Design the body that carries the rear cog and passes its torque to the hub's pawls. Distances run outward from the wheel's middle.

- Two sealed bearings, 24 mm outside, fill 37 to 49; inboard lies a 14.5 mm axle sleeve.
- Ratchet ring: 26 to 34, tooth tips at 17.8 mm radius.
- Three pawls, 7.5 mm wide, pivot on 4.6 mm round heels at 13.6 mm radius and fold 16° inward. Each has a 2.6 mm coil spring behind it.
- Hub mouth: 46 mm bore, end face at 38.5.
- Cog: 42 to 44, bore 34.3 mm, with six round tongues of 2.85 mm radius centred at 18.3 mm.
- Lock ring: M30 × 1, 44 to 50, clamping the cog.
- Frame: from 55.

The chain pulls with 1,925 N, giving 63 N·m. Mud must stay out without rubbing. 3,000 a year.

Small contacts carry the torque. On each spline it is 63,000 / (6 × 16.2) = 650 N over about 2.8 mm², or 230 MPa, and the pawl heels rub in their sockets. So the body is 16MnCr5, turned and milled, then case hardened where pawls and cog bear; the bearing seat is ground.

The pawl end is 34.6 mm across, 0.5 mm inside the tooth tips. Its three pockets have round sockets of 4.8 mm for the heels, room to fold, and a 3 mm hole for each spring.

A 45.4 mm flange runs in the hub's mouth with 0.3 mm a side. A groove in it holds grease, and a 50 mm lip covers the hub's end face. Nothing touches.

The cog rests against a 40 mm shoulder. Its spline seat is 0.2 mm shorter than the cog is thick, so the lock ring clamps the cog and not the seat. The bearing bore is 23.988 mm, a light press.

The part in CadQuery (millimetres):

```python
"""Driver."""

import cadquery as cq

REAR_HALF = 55
LOCK_THREAD = (30, 1)
BEARINGS = {"6001": (12, 28, 8), "6901": (12, 24, 6), "6903": (17, 30, 7), "686": (6, 13, 5)}  # sealed
HOUSING_FITS = {"6001": -0.015, "6901": -0.012, "6903": 0.02, "686": -0.06}  # N7 in the hubs, M7 in the driver, H7 in the cups, tight in the pedals
SEATS = {name: (od + HOUSING_FITS[name], width) for name, (_, od, width) in BEARINGS.items()}
DRIVER_NUT_T = 6
DRIVE_END = REAR_HALF - DRIVER_NUT_T
HUB_MOUTH = 38.5
HUB_MOUTH_D = 46
SEAL_GAP, SEAL_Z, SEAL_GROOVE_D, SEAL_LIP_D = 0.3, 36.5, 43.5, 50  # a greased labyrinth between driver and hub, which do not touch
CARRIER_D, CARRIER_Z, DRIVER_FLANGE_Z, DRIVER_END = 34.6, 26.5, 34.5, 50
PAWLS = 3
PAWL_AT = 13.6
PAWL_HEEL_D = 4.6
PAWL_WIDTH = 7.5
PAWL_BELLY = -0.8
SPRING_AT = -5.5
SPRING_FITTED = 5
SPRING_HOLE = 3
SPLINE_D, SPLINES, SPLINE_NOTCH_D, SPLINE_NOTCH_R = 34, 6, 6, 18.3
CHAIN_LINE = 43
TOOTH_T = 2
COG_Z = CHAIN_LINE - TOOTH_T / 2


def turned(*corners):
    """A body round z through corners (diameter, z)."""
    return cq.Workplane("XZ").polyline([(d / 2, z) for d, z in corners]).close().revolve(360, (0, 0, 0), (0, 1, 0))


def drilled(d, depth):
    """The room that a 118 degree drill leaves."""
    return turned((0, 0), (d, 0), (d, depth), (0, depth + 0.3 * d))


DRIVER_SEAT_Z = DRIVE_END - 2 * BEARINGS["6901"][2]  # the two bearings meet on the chain line and share its pull
PAWL_Z = DRIVER_FLANGE_Z - 0.2 - PAWL_WIDTH


def pawl_pocket():
    """About the pawl's heel: its socket, and the room that it folds into."""
    depth = DRIVER_FLANGE_Z - CARRIER_Z
    plane = cq.Workplane("XY", origin=(PAWL_AT, 0, CARRIER_Z))
    socket = plane.circle(PAWL_HEEL_D / 2 + 0.1).extrude(depth)
    room = (
        plane.polyline([(-1.6, 0), (-1.6, -2.4), (-3.9, -4.2), (-3.9, -18), (7, -18), (7, -2.2), (2.05, -2.2), (2.05, 0)])
        .close()
        .extrude(depth)
        .edges(cq.selectors.NearestToPointSelector((PAWL_AT - 3.9, -4.2, CARRIER_Z + depth / 2)))
        .fillet(1.6)
    )
    return room.union(socket)


def driver_body():
    d, od, neck = LOCK_THREAD[0], SEATS["6901"][0], COG_Z + TOOTH_T - 0.2
    flange, lip = HUB_MOUTH_D - 2 * SEAL_GAP, HUB_MOUTH + SEAL_GAP + 0.2
    groove = [(flange, SEAL_Z - 1), (SEAL_GROOVE_D, SEAL_Z - 1), (SEAL_GROOVE_D, SEAL_Z + 1), (flange, SEAL_Z + 1)]
    return turned((15.2, CARRIER_Z), (CARRIER_D, CARRIER_Z), (CARRIER_D, DRIVER_FLANGE_Z), (flange, DRIVER_FLANGE_Z), *groove, (flange, lip),
                  (SEAL_LIP_D, lip), (SEAL_LIP_D, lip + 1.2), (40, lip + 1.7), (40, COG_Z), (SPLINE_D, COG_Z), (SPLINE_D, neck), (d - 1.6, neck), (d - 1.6, neck + 1.5), (d, neck + 1.5), (d, DRIVER_END - 0.5),
                  (d - 1, DRIVER_END), (od, DRIVER_END), (od, DRIVER_SEAT_Z), (20, DRIVER_SEAT_Z), (20, DRIVER_SEAT_Z - 1), (15.2, DRIVER_SEAT_Z - 1))


pocket = pawl_pocket()
spring_hole = (
    drilled(SPRING_HOLE, SPRING_FITTED)
    .rotate((0, 0, 0), (0, 1, 0), -90)
    .translate((PAWL_AT + PAWL_BELLY, SPRING_AT, PAWL_Z + PAWL_WIDTH / 2))
)
notches = (
    cq.Workplane("XY", origin=(0, 0, COG_Z))
    .polarArray(SPLINE_NOTCH_R, 0, 360, SPLINES)
    .circle(SPLINE_NOTCH_D / 2)
    .extrude(TOOTH_T)
)

driver = driver_body()
for k in range(PAWLS):
    angle = 360 * k / PAWLS
    driver = driver.cut(pocket.rotate((0, 0, 0), (0, 0, 1), angle))
    driver = driver.cut(spring_hole.rotate((0, 0, 0), (0, 0, 1), angle))

result = driver.cut(notches)
```
